In a ball screw nut, the balls of each circuit have to cross back by one turn over the screw's crest. This part guides them. We need 18,000 a year.

Datum: the screw's axis, with x toward the part's back and z along the axis.

- **Pocket in the steel body:** 18.3 mm high, centred on z 0; 25 mm wide with ends of 11.25 mm radius; back wall at x 22.95. The part goes in through a 33.5 mm bore.
- **Balls:** 6.35 mm, on a 32 mm circle, lead 10 right-hand. The track crosses the x axis at z -5 and +5. Balls leave one of these turns and join the other, 36° either side of x. Beyond the crossing, the neighbouring turns are empty.
- **Screw:** crest 30.5 mm.
- **Pin:** 1.5 mm, at radius 21, reaching 3 mm in from either end.

Balls pass unloaded, pushed only by those behind. Grease, -10 to +70 °C.

An S-shaped channel, 18,000 times a year and without thrust on it, is work for an injection mould. PA6 with 30% glass stays stiff at 70 °C.

The channel is a U of 3.35 mm radius, open toward the axis and along the pull. It lifts the ball's centre by 2.6 mm to radius 18.6, so the ball clears the crest by 18.6 - 3.175 - 15.25 = 0.175 mm. About 1 mm of plastic is left behind it, backed by the pocket's wall.

The channel has to meet the track without a step. Two round keys, one each side, lie in the empty turns and line it up. The inner face, at radius 15.6, clears the screw by 0.35 mm.

A pin hole 3.3 mm deep in each end lets the part go in either way up. The two thick corners are cored out from the back, with end walls of 1.5 mm.

CAD program (CadQuery, mm):

```python
"""Return insert."""

import cadquery as cq
from math import cos, pi, radians, sin, tan

lead = 10
ball_circle = 32
ball_d = 6.35
screw_crest_d = 30.5
pocket_d, pocket_span, pocket_x = 22.5, 2.5, 11.7
insert_h, insert_foot, insert_play = 18, 12, 0.02  # its back bears on the pocket
pocket_h = insert_h + 0.3
insert_inner_r = screw_crest_d / 2 + 0.35  # reaches past the balls' centres
key_start, key_sweep = 25, 35  # degrees round the axis
channel_r, channel_rise = 3.35, 2.6
channel_wall_h = 4
channel_half_angle, channel_ramp, channel_crossing, channel_step = 36, 27, 64, 3  # degrees round the axis
insert_wall = 1.5
hollow_corners = [(2.3, 5.5), (9, 0.8), (9, 7.5), (2.3, 7.5)]
pin_d = 1.5
pin_r = 21
pin_hole_depth = 3.3
draft = 1


def both_ways(body):
    """The body, and the same body turned half round the X axis."""
    return body.union(body.rotate((0, 0, 0), (1, 0, 0), 180))


def polar(r, angle, z=0):
    return cq.Vector(r * cos(radians(angle)), r * sin(radians(angle)), z)


def track_z(angle):
    """Height of the track at an angle from the x axis."""
    return lead * (angle / 360 - 0.5)


def ball_centre(angle):
    """The balls' path: along the track, and in the insert back by one lead over the screw's crest."""
    across = min(max(angle / channel_crossing + 0.5, 0), 1)
    climbed = min(max((channel_half_angle - abs(angle)) / channel_ramp, 0), 1)
    r = ball_circle / 2 + channel_rise * sin(climbed * pi / 2) ** 2
    return polar(r, angle, track_z(angle) + lead * cos(across * pi / 2) ** 2)


def track_helix(start, turn):
    """The track's centre line, from one angle through so many degrees."""
    helix = cq.Wire.makeHelix(lead, lead * turn / 360, ball_circle / 2, center=cq.Vector(0, 0, track_z(start)))
    return helix.rotate(cq.Vector(0, 0, 0), cq.Vector(0, 0, 1), start)


def round_thread(r, start, turn):
    """A round bead along the track."""
    plane = cq.Plane(polar(ball_circle / 2, start, track_z(start)), polar(1, start), polar(1, start + 90))
    return cq.Workplane(plane).circle(r).sweep(track_helix(start, turn), isFrenet=True)


def return_channel():
    """The S-shaped channel: a U that opens toward the axis."""
    lip = polar(channel_r, 90 - 2 * draft)
    foot = lip + polar(channel_wall_h, 180 - 2 * draft)
    reach = channel_half_angle + 4 * channel_step
    sections = []
    for angle in range(-reach, reach + 1, channel_step):
        heading = ball_centre(angle + 0.01) - ball_centre(angle - 0.01)
        outward = heading.cross(cq.Vector(1, 0, 0)).cross(heading)
        sections.append(
            cq.Workplane(cq.Plane(ball_centre(angle), outward, heading))
            .moveTo(lip.x, lip.y)
            .threePointArc((channel_r, 0), (lip.x, -lip.y))
            .lineTo(foot.x, -foot.y)
            .lineTo(foot.x, foot.y)
            .close()
            .val()
        )
    return cq.Workplane(obj=cq.Solid.makeLoft(sections))


def insert_blank():
    """A key at each side lies in an empty turn of the track: the two keep the channel in line with it."""
    key, top = round_thread(ball_d / 2, -key_start - key_sweep, key_sweep), pocket_x + pocket_d / 2
    slot_d = pocket_d - 2 * insert_play
    foot_z = insert_h / 2 + (top - insert_foot) * tan(radians(draft / 2))
    side = (
        cq.Workplane("XZ")
        .polyline([(insert_foot, -foot_z), (top, -insert_h / 2), (top, insert_h / 2), (insert_foot, foot_z)])
        .close()
        .extrude(pocket_d, both=True)
    )
    return (
        cq.Workplane("XY", origin=(pocket_x, 0, 0))
        .slot2D(pocket_span + slot_d, slot_d, 90)
        .extrude(pocket_h, both=True)
        .union(both_ways(key))
        .intersect(side)
    )


def insert_hollows():
    """The two thick corners are cored out from the back."""
    outline = cq.Sketch().polygon(hollow_corners + hollow_corners[:1]).vertices().fillet(insert_wall / 2)
    hollow = (
        cq.Workplane("YZ", origin=(pocket_x + pocket_d / 2, 0, 0))
        .placeSketch(outline)
        .extrude(-pocket_d / 2, taper=draft)
    )
    return both_ways(hollow).cut(cq.Workplane("XY").cylinder(pocket_h, insert_inner_r + insert_wall))


blank, channel, hollows = insert_blank(), return_channel(), insert_hollows()

# A pin hole in each end, so that it goes in either way up
pin_hole = (
    cq.Workplane("XY", origin=(pin_r, 0, insert_h / 2 - pin_hole_depth))
    .circle(pin_d / 2)
    .extrude(insert_h / 2)
)

result = (
    blank
    .cut(cq.Workplane("XY").cylinder(pocket_h, insert_inner_r))
    .cut(channel)
    .cut(hollows)
    .cut(both_ways(pin_hole))
)
```
